When a battery case is shut, two copper bars in one half must slip blind over M8 studs in the other. A support near the studs has to keep the bars in line and take the push if a stud catches, so that the soldered terminals further along the bars don't.

All positions are from the centre of a post's face, on an earthed casting:
- Post: 9 mm across, with an M4 thread 10 mm deep.
- Bars: 25 x 3.42 mm, parallel, with centre lines 21.25 mm to either side of the post. Their undersides lie 3.25 mm above its face.
- Studs: 46 and 75 mm along the bars from the post, both on the centre line of the bar with the nearer one. The other bar turns across to its stud.
- Terminals: two to a bar, on the side away from the studs. Along the bars they are 92 mm from the post on the bar with the nearer stud, and 121 mm on the other. Across the bars, each pair lies 7.75 and 121.25 mm from the post, on the same side as the studs' line. Each has a peg 7 mm across, soldered 1.8 mm deep into its board.
- Sideways play of each bar here: 0.3 mm at most each way.
- The bars carry 280 A at 19 V and run warm. They are laid in from above.

One per case, 30,000 cases a year.

The support touches warm live bars and an earthed post, so it must insulate and stay stiff: glass-filled PBT in a flame-retardant grade, injection moulded.

A plate 16 x 78 and 3 thick sits on the post. Its top is 0.25 below the bars. In normal use the terminals carry them, and a catching stud pushes them onto the plate, or onto the 0.5 fillets at the cheeks' roots, within a quarter of a millimetre.

That doesn't spare the terminals altogether. The bars tip over the plate, so a push at a stud pulls the terminals up with 46 / 92 = 0.50 or 75 / 121 = 0.62 of its force, and loads the plate with 1.50 or 1.62 times as much. Past the post's edge the plate is a cantilever of 21.25 - 4.5 = 16.75, with a section modulus of 16 x 3² / 6 = 24 mm³. At 60 MPa, about half the strength of this PBT, it bears 24 x 60 / 16.75 = 86 N, which is a push of 53 N at the farther stud. So the moving half hangs from a balancer as the case is shut, and until both bars are over their studs it is pressed on with no more than 50 N, the weight that the balancer leaves included. The bar of the farther stud also twists, as that stud stands 42.5 beside the bar's line. Its outer terminal is 142.5 across from that line, 100 from the stud and 113.5 from the inner terminal, so the inner one is pulled with (1.62 x 142.5 - 100) / 113.5 = 1.15 times the push. At 50 N that is 58 N, or 58 / (π x 7 x 1.8) = 1.5 MPa in the solder of its peg, where solder bears 20 MPa or more for a moment.

Four cheeks, 12 long, 2.2 thick and 6 high, stand in pairs 25.3 apart, which leaves 0.15 on each side of a 25 mm bar. They reach well past the bars' upper faces, and their draft of 0.75 degrees helps the bars in from above. The inner two are 12.8 apart, so the head of the M4 screw fits between them, in a hole of 4.1. All cheeks point one way, and the mould parts under the plate without slides.

The limit on sideways play sets both the hole and the cheeks. The screw's hole adds (4.1 - 4) / 2 = 0.05 to the cheeks' 0.15, so a bar can lie 0.20 off, which leaves 0.10 for tolerances. A hole of 4.3 and cheeks 25.5 apart would give 0.15 + 0.25 = 0.40, 0.10 more than allowed. Between bars the plate can turn by only 0.3 / 12, or 1.4 degrees, so its screw is tightened after they are laid in.

The model, in build123d:

```python
"""Bar support. Its cheeks place both bars near the studs, and its plate takes the push of a stud that catches. The origin is the centre of the post's face; x runs along the bars."""

from math import radians, sin
from build123d import *

RIGHT = (1, 0, 0)
REAR = (0, 1, 0)
UP = (0, 0, 1)
ROOT_R = 0.8
MOULDED_R = 0.5
SHARP = sin(radians(20))
HEIGHT = 322
BOTTOM = 4
MIDDLE = BOTTOM + HEIGHT / 2
BAR_W = 25
CLOSE_HOLE = 4.1  # its play on the M4 screw adds to the bars' own
FUSE_PITCH = 61
FUSE_Z = (MIDDLE - FUSE_PITCH / 2, MIDDLE + FUSE_PITCH / 2)
MINUS_FEED_Z = 92
SUPPORT_W = 16
SUPPORT_L = 78
SUPPORT_T = 3
SUPPORT_CHEEK = (12, 2.2, 6)
SUPPORT_PLAY = 0.15  # on each side of a bar


def seat(at, way):
    """The plane through a point that faces one way."""
    return Plane(at, x_dir=REAR if way[0] else RIGHT, z_dir=way)


def oblong(w, h, r=0):
    with BuildSketch(mode=Mode.PRIVATE) as outline:
        RectangleRounded(w, h, r) if r else Rectangle(w, h)
    return outline.sketch


def drafted(outline, plane, depth, angle=0, end_r=0):
    """An outline, laid on a plane and extruded; it narrows by the angle, and the edges of its far end are rounded."""
    with BuildPart(mode=Mode.PRIVATE) as feature:
        extrude(outline, depth, dir=UP)
        if angle:
            draft(feature.faces().sort_by(Axis.Z)[1:-1], Plane.XY, angle)
        if end_r:
            fillet(feature.faces().sort_by(Axis.Z)[-1].edges(), end_r)
    return plane.location * feature.solid()


def pad(at, way, w, h, depth, r=0, draft=0, end_r=0):
    return drafted(oblong(w, h, r), seat(at, way), depth, draft, end_r)


def corners(part, hollow=True, among=None):
    """The sharp edges of a piece: its inside corners, or its outside ones."""
    sides = {edge: [] for edge in among or part.edges()}
    for face in part.faces():
        for edge in face.edges():
            if edge in sides:
                sides[edge].append((face.normal_at(edge @ 0.5), edge % 0.5))
    turns = {edge: faces[0][0].cross(faces[-1][0]).dot(faces[0][1]) for edge, faces in sides.items()}
    return ShapeList(edge for edge in part.edges() if (-1 if hollow else 1) * turns.get(edge, 0) > SHARP)


def blend(features, r=ROOT_R, mode=Mode.ADD, by=fillet):
    """Adds features to the piece in hand, or takes them from its hollow, with a fillet or a chamfer at their roots."""
    add(features, mode=mode)
    by(corners(Compound(solids()), mode == Mode.ADD, edges(Select.LAST)), r)


def about(middle, size):
    return middle - size / 2, middle + size / 2


def cut_sheet(w, h, t, r=0, holes=(), hole_d=0, window=None):
    """A flat piece with round holes and a window (width, height, corner)."""
    with BuildPart() as sheet:
        with BuildSketch():
            add(oblong(w, h, r))
            if holes:
                with Locations(*holes):
                    Circle(hole_d / 2, mode=Mode.SUBTRACT)
            if window:
                RectangleRounded(*window, mode=Mode.SUBTRACT)
        extrude(amount=t)
    return sheet.part


bars, cheeks = about(0, FUSE_Z[0] - MINUS_FEED_Z), about(0, BAR_W + 2 * SUPPORT_PLAY + SUPPORT_CHEEK[1])
with BuildPart() as support:
    add(cut_sheet(SUPPORT_W, SUPPORT_L, SUPPORT_T, 2, [(0, 0)], CLOSE_HOLE))
    blend([pad((0, bar + cheek, SUPPORT_T), UP, *SUPPORT_CHEEK, draft=0.75, end_r=ROOT_R) for bar in bars for cheek in cheeks], MOULDED_R)

result = support.part
```
